- Caps the upper end of a vertical hollow ram and carries the stops that limit its downward travel. Datum: ram axis.
- Ram end: 56 x 50 mm, void 30 x 28, M6 threads at x ±21.5, y ±18.5, 14 deep.
- Two rubber buffers below the plate at x ±57.5, y 0: 20 mm across, M4 studs 8 long. Each pushes up with 3 kN when the ram runs onto its stops.
- A cable chain's bracket: two M4 at x -57, y ±24.
- Air hoses enter the ram's void from above.
- Workshop air; 300 needed yearly.

The buffers decide this plate. Each pushes up 3 kN at 36 mm outside the ram's screws, which is 108 N m. Across the screw row, where two counterbores leave 64 mm of full width, a 10 mm plate sees about 100 MPa. 6061-T6 carries that with a margin of more than two.

It measures 136 x 86, which covers both buffers and the chain's bracket, and is milled all round in two set-ups.

The four M6 heads are sunk 6.5 mm, just below the top face, and an M6 x 16 grips 12.5 mm in the ram. The buffers' and bracket's M4 threads go right through; the 8 mm studs end inside the plate. A 20 mm hole in the middle lets the hoses into the void.

The model, in FreeCAD:

```python
"""Top plate."""

import FreeCAD as App
import Part
from FreeCAD import Vector


def grid(xs, ys):
    return [(x, y) for y in ys for x in xs]


def both(value):
    return (-value, value)


M4_D = 4
M6_CLEAR, M6_SEAT = 6.6, 11
EDGE = 0.5  # chamfer round the outlines of the milled plates
CORNER = 3  # chamfer on the plates' corners
SIDE_X = 57.5  # from the ram's axis to each buffer
RAM_END_SCREWS = grid(both(21.5), both(18.5))
CAP_L, CAP_W, CAP_T, CAP_SINK = 136, 86, 10, 6.5
CAP_HOLE = 20  # hose way into the ram
TOP_BUMPERS = grid(both(SIDE_X), [0])
CHAIN_HOLES = grid([-57], both(24))  # for a cable chain's bracket


def hole(x, y, diameter):
    return Part.makeCylinder(diameter / 2, CAP_T + 2, Vector(x, y, -1))


def cap_seat(x, y, sink):
    seat = Part.makeCylinder(M6_SEAT / 2, sink + 1, Vector(x, y, CAP_T - sink))
    return hole(x, y, M6_CLEAR).fuse(seat)


def clipped(x0, x1, y0, y1, corner):
    """A rectangle with chamfered corners, anticlockwise."""
    c = corner
    return [(x0 + c, y0), (x1 - c, y0), (x1, y0 + c), (x1, y1 - c), (x1 - c, y1), (x0 + c, y1), (x0, y1 - c), (x0, y0 + c)]


def centred(length, width, corner):
    return clipped(-length / 2, length / 2, -width / 2, width / 2, corner)


def plate(outline, thickness):
    """A plate on z = 0 with the edges of both faces chamfered."""
    points = [Vector(x, y, 0) for x, y in outline]
    face = Part.Face(Part.makePolygon(points + points[:1]))
    blank = face.extrude(Vector(0, 0, thickness))
    edges = [e for e in blank.Edges if abs(e.CenterOfMass.z - thickness / 2) > thickness / 4]
    return blank.makeChamfer(EDGE, edges)


CAP_OUTLINE = centred(CAP_L, CAP_W, CORNER)

top = plate(CAP_OUTLINE, CAP_T)
holes = [cap_seat(x, y, CAP_SINK) for x, y in RAM_END_SCREWS]
holes += [hole(x, y, M4_D) for x, y in TOP_BUMPERS + CHAIN_HOLES]
holes.append(hole(0, 0, CAP_HOLE))

result = top.cut(holes)
Part.show(result)
```
